Two side plates of a robot's lifting arm must be kept parallel and stopped from sliding past each other. Two spacer bars between them do this, 40 a year.

The plates are 10 mm aluminium with inner faces 132 mm apart. The bars sit 385 and 460 mm from the shoulder hinge and 22 mm above the arm's centre line. Each plate has one 8.5 mm hole per bar, for an M8 × 25 screw from outside.

When the patient hangs on one side, the plates are forced past each other with about 1.15 kN. Count on the two bars alone, although the hinge hubs help. The two hubs are screwed between the same plates and are also 132 mm long there. Bars and hubs together set the gap, so both bars of an arm must closely match each other and its hubs.

Each bar carries 1.15 / 2 = 0.57 kN across its length. Its ends are held square by the plates, so the moment there is 575 × 66 = 38 N m. A 25 mm round bar in 6061-T6 sees about 25 MPa, so stress does not set the diameter. The end face does: to keep it from gaping, the screw must clamp with about 38,000 × 440 mm² / 1,520 mm³ = 11 kN, which a high-strength M8 gives. A thinner bar would ask more.

Both ends are faced on the lathe to 132 mm, which makes them square and the bars alike. The length is matched to the arm's finished hubs within 0.05 mm, so that the screws don't bow the plates. The M8 holes are 24 mm deep. The screw reaches 15 mm in, nearly twice its diameter, as suits thread in aluminium. Edges are broken 0.5 mm so that the faces seat flat.

The part in FreeCAD (millimetres):

```python
"""Arm 1 rung."""

import FreeCAD as App
import Part
from FreeCAD import Vector

ARM1_INNER = 66
RUNG_D, RUNG_THREAD = 25, 24

half = ARM1_INNER

rung = Part.makeCylinder(RUNG_D / 2, 2 * half, Vector(0, 0, -half))
rims = [e for e in rung.Edges if isinstance(e.Curve, Part.Circle)]
rung = rung.makeChamfer(0.5, rims)

top_hole = Part.makeCylinder(4, RUNG_THREAD, Vector(0, 0, half - RUNG_THREAD))
bottom_hole = Part.makeCylinder(4, RUNG_THREAD, Vector(0, 0, -half))

result = rung.cut(top_hole).cut(bottom_hole)
Part.show(result)
```
